Fork for a small swivel caster that carries 6 N. Heights are from the floor, radii from the swivel axis.

- Above it runs a row of 2.5 mm balls at radius 9.5 mm, centres at 31.2 mm. Below it runs a second row at radius 7.1 mm, centres at 28.3 mm, with 0.25 mm of play. Both rows roll directly on the fork.
- A cup for the lower row, 20.4 mm across, stays inside the fork, up to 28.1 mm high.
- A fixed 6 mm rivet passes through the middle and must not be touched.
- The roller is 25.6 mm in diameter with a hub 15.2 mm long. Its 4 mm axle lies 14 mm behind the swivel axis, 12.8 mm up.
- Fixed screw heads overhead come down to 30.8 mm, outside radius 15 mm.

Make 20,000 a year, for indoor use.

Both ball rows run on one sheet, so the crown has a single S-shaped step, 0.87 mm high. The upper balls roll in the hollow at its foot, and the lower ones under its raised middle. One pressing gives both races.

Seen from above, the fork is round in front and narrows to two parallel legs. The round part, 24.6 mm across, clears the cup by 1.1 mm at the skirt and about 0.8 mm at the bend above it. The legs are 16.2 mm apart inside, which leaves 0.5 mm on each side of the roller's hub.

It is blanked, drawn, trimmed and pierced from 1 mm DC01 steel, then zinc plated. Each leg bears on the axle with 3 N over 4 x 1 mm, under 1 MPa. Bending decides the thickness: the load acts 14 mm behind the swivel axis, so the crown beside the middle hole takes at most 6 x 14 = 84 N mm. The flat sheet there, 15.1 x 1 mm without the skirt, would see 84 / (15.1 x 1² / 6) = 33 MPa. DC01 yields at 140 MPa or more, so the sheet is thick enough. A 4.2 mm skirt round the front stiffens the crown.

The middle hole is 7.5 mm and clears the rivet by 0.75 mm. The axle holes are 4.15 mm, in eyes of 4.2 mm radius.

The part in CadQuery (millimetres):

```python
"""Caster fork."""

from math import acos, atan2, cos, dist, radians, sin
import cadquery as cq

TYRE_D = 66
AXLE_Z = TYRE_D / 2
CASE_H = 22.5
DECK_Z = AXLE_Z + CASE_H / 2  # underside of the deck that the caster hangs from
PILLAR_L = 10
PLATE_Z = DECK_Z - PILLAR_L
STEEL_T = 1
BALL_D = 2.5
RACE_R = 1.35
UPPER_BALL_R = 9.5
PLATE_WAVE = [(0, 1.3, 50), (0, RACE_R + STEEL_T / 2, -110), (0, 1.1, 130), (0.6, 1.5, -70)]
FORK_STEP = 40
FORK_WAVE = [(0, RACE_R + STEEL_T / 2, -FORK_STEP), (0, RACE_R + STEEL_T / 2, FORK_STEP)]
LOWER_BALL_R = UPPER_BALL_R - (2 * RACE_R + STEEL_T) * sin(radians(FORK_STEP))
FORK_D, FORK_W, FORK_TAPER, FORK_BACK, FORK_BEND_R, FORK_HOLE_D = 24.6, 18.2, 22, 12.3, 2.5, 7.5
FORK_SKIRT, FORK_SKIRT_Y, FORK_EYE_R = 4.2, -4, 4.2
RIVET_PLAY = 0.15
TRAIL = 14
ROLLER_D = 25.6
AXLE_D = 4


def sweep_of(wave):
    """How far a pressed wave runs outward, and how far it rises."""
    run = rise = heading = 0
    for straight, radius, turn in wave:
        bend, after = radius if turn > 0 else -radius, heading + radians(turn)
        run += straight * cos(heading) + bend * (sin(after) - sin(heading))
        rise += straight * sin(heading) + bend * (cos(heading) - cos(after))
        heading = after
    return run, rise


PLATE_WELL_Z = PLATE_Z - STEEL_T / 2 - sweep_of(PLATE_WAVE)[1]
PLATE_TO_RACE = sweep_of([PLATE_WAVE[0], (0, PLATE_WAVE[1][1], -PLATE_WAVE[0][2])])
UPPER_BALL_Z = PLATE_WELL_Z + PLATE_TO_RACE[1] - (STEEL_T + BALL_D) / 2
FORK_TOP = UPPER_BALL_Z - BALL_D / 2
FORK_BOSS_Z = FORK_TOP - STEEL_T / 2 - sweep_of(FORK_WAVE)[1]


def polar(radius, angle):
    return radius * cos(angle), radius * sin(angle)


def pressed_solid(wave, flat_r, z, lift, out_r, to_z):
    """All that lies between a pressed face and the level to_z. The sheet's middle is flat at z out to flat_r,
    then follows the wave and runs on to out_r; the face lies lift above it."""
    x, y, heading = flat_r, z + lift, 0
    profile = cq.Workplane("XZ").moveTo(0, y).lineTo(x, y)
    for straight, radius, turn in wave:
        if straight:
            x, y = x + straight * cos(heading), y + straight * sin(heading)
            profile = profile.lineTo(x, y)
        bend = (radius if turn > 0 else -radius) - lift
        middle, end = (
            (x + bend * (sin(a) - sin(heading)), y + bend * (cos(heading) - cos(a)))
            for a in (heading + radians(turn) / 2, heading + radians(turn))
        )
        profile = profile.threePointArc(middle, end)
        (x, y), heading = end, heading + radians(turn)
    return (
        profile.lineTo(out_r, y)
        .lineTo(out_r, to_z)
        .lineTo(0, to_z)
        .close()
        .revolve(360, (0, 0, 0), (0, 1, 0))
    )


def fork_form(inset):
    """The solid under the fork's outer face (inset 0) or its inner face: round in front, narrowing to two parallel legs."""
    radius, half, taper, tail = FORK_D / 2 - inset, FORK_W / 2 - inset, radians(FORK_TAPER), TRAIL + 3 * FORK_EYE_R
    shoulder, knee = polar(radius, taper), (half, (radius - half * cos(taper)) / sin(taper))
    return (
        cq.Workplane("XY")
        .moveTo(-shoulder[0], shoulder[1])
        .threePointArc((0, -radius), shoulder)
        .lineTo(*knee)
        .lineTo(half, tail)
        .lineTo(-half, tail)
        .lineTo(-half, knee[1])
        .close()
        .extrude(FORK_TOP - inset)
        .edges("|Z")
        .edges(">>Y[1]")
        .fillet(FORK_BEND_R + inset)
        .faces(">Z")
        .edges("not >Y")
        .fillet(FORK_BEND_R - inset)
        .union(pressed_solid(FORK_WAVE, LOWER_BALL_R, FORK_BOSS_Z, STEEL_T / 2 - inset, UPPER_BALL_R + 0.1, FORK_TOP - 2 * STEEL_T))
    )


def fork_side():
    """The trimmed outline from the side: a short skirt in front, and legs that slant back to the axle."""
    eye, front, back = (TRAIL, ROLLER_D / 2), (FORK_SKIRT_Y, FORK_TOP - FORK_SKIRT), (FORK_BACK, FORK_TOP - FORK_BEND_R)

    def touch(p, way):
        angle = atan2(p[1] - eye[1], p[0] - eye[0]) + way * acos(FORK_EYE_R / dist(p, eye))
        dy, dz = polar(FORK_EYE_R, angle)
        return eye[0] + dy, eye[1] + dz

    front_touch, back_touch = touch(front, 1), touch(back, -1)
    return (
        cq.Workplane("YZ", origin=(-FORK_D, 0, 0))
        .moveTo(*back_touch)
        .lineTo(*back)
        .lineTo(FORK_BACK, PLATE_Z)
        .lineTo(-FORK_D, PLATE_Z)
        .lineTo(-FORK_D, front[1])
        .lineTo(*front)
        .lineTo(*front_touch)
        .threePointArc((eye[0], eye[1] - FORK_EYE_R), back_touch)
        .close()
        .extrude(2 * FORK_D)
        .edges(cq.selectors.NearestToPointSelector((0, *front)))
        .fillet(2 * FORK_EYE_R)
    )


fork = (
    fork_form(0)
    .cut(fork_form(STEEL_T))
    .intersect(fork_side())
    .copyWorkplane(cq.Workplane("XY", origin=(0, 0, PLATE_Z)))
    .hole(FORK_HOLE_D)
    .copyWorkplane(cq.Workplane("YZ", origin=(FORK_D, TRAIL, ROLLER_D / 2)))
    .hole(AXLE_D + RIVET_PLAY, 2 * FORK_D)
)

result = fork
```
